Each end of a worm shaft runs in a 30210 taper roller bearing (50 x 90 x 21.75 mm, cup 17 mm wide), and this piece holds its cup in the gear case. From the worm's middle, the cup's back face is at 226.75 mm and the case's end face at 280 mm. The case is bored 110 mm, with four M12 threads on a 148 mm circle in a face 200 mm across. A 1 mm shim lies on that face, to set the end play; it is laid in with sealing compound, which keeps the oil from getting out under the flange. The worm pushes outward with 5.3 kN. Its shaft, 49.92 mm here, passes out through a 50 x 68 x 8 mm seal that must keep the oil in. At one end of the worm, a guard tube of 80.9 mm bore has to be supported round the shaft. Production takes 12 a year.

I put cup, seal and tube seat into one turned cartridge of S235, so they share an axis and the case needs only a plain through bore. The spigot is 109.9 mm in diameter and reaches in to the cup's front edge. It has a 90 mm seat for the cup, with a shoulder at 226.75 mm that takes the thrust. Behind the shoulder, 5 mm at 80 mm diameter gives the rollers' cage room. From there a 60 mm bore clears the shaft.

The flange is 180 mm across and 15 mm thick, with four 13.5 mm holes. Each screw holds 5.3 / 4 = 1.3 kN.

Outside the flange a snout stands out, 80 mm in diameter and 12 mm long. It houses the seal in a recess 68 mm across and 8 mm deep, and the guard tube slips over it. Both ends of the worm use the same piece.

The model, in CadQuery:

```python
"""Worm bearing."""

import cadquery as cq

BARREL_L = 560
CASE_BORE = 110
THRUST_Y = 205
CARTRIDGE_D, CARTRIDGE_T, CARTRIDGE_PCD, SEAL_D, SEAL_T, SNOUT, WORM_SHIM = 180, 15, 148, 68, 8, (80, 12), 1
ROLLER_OD = 90
ROLLER_T = 21.75
CUP_W = 17


def turned(profile):
    """The solid that a profile of (radius, z) sweeps about Z."""
    return cq.Workplane("XZ").polyline(profile).close().revolve(360, (0, 0, 0), (0, 1, 0))


def stepped(steps, bore=0, bevel=1):
    """The profile of a shaft of (diameter, from, to) steps, with chamfered shoulders and ends."""
    points = []
    for before, (d, z0, z1), after in zip([(0,), *steps], steps, [*steps[1:], (0,)]):
        points += [(d / 2 - bevel, z0), (d / 2, z0 + bevel)] if d > before[0] + 2 * bevel else [(d / 2, z0)]
        points += [(d / 2, z1 - bevel), (d / 2 - bevel, z1)] if d > after[0] + 2 * bevel else [(d / 2, z1)]
    return [(bore / 2, steps[0][1]), *points, (bore / 2, steps[-1][2])]


CUP_Z, CARTRIDGE_SEAT = THRUST_Y + ROLLER_T, BARREL_L / 2 + WORM_SHIM
CARTRIDGE_Z = CARTRIDGE_SEAT + CARTRIDGE_T
SNOUT_Z, CARTRIDGE_BORE = CARTRIDGE_Z + SNOUT[1], 60
CARTRIDGE = stepped([(CASE_BORE - 0.1, CUP_Z - CUP_W, CARTRIDGE_SEAT), (CARTRIDGE_D, CARTRIDGE_SEAT, CARTRIDGE_Z), (SNOUT[0], CARTRIDGE_Z, SNOUT_Z)], CARTRIDGE_BORE)
CUP_STEPS = [(ROLLER_OD, CUP_Z), (ROLLER_OD - 10, CUP_Z + 5)]  # the cup's seat, and room for the cage

bearing = turned(CARTRIDGE)
for d, z in CUP_STEPS:
    bearing = bearing.cut(cq.Workplane("XY").circle(d / 2).extrude(z))

seal_seat = cq.Workplane("XY", origin=(0, 0, SNOUT_Z)).circle(SEAL_D / 2).extrude(-SEAL_T)
screw_holes = (
    cq.Workplane("XY", origin=(0, 0, CARTRIDGE_Z))
    .polarArray(CARTRIDGE_PCD / 2, 45, 360, 4)
    .circle(6.75)
    .extrude(-CARTRIDGE_T)
)

result = bearing.cut(seal_seat).cut(screw_holes)
```
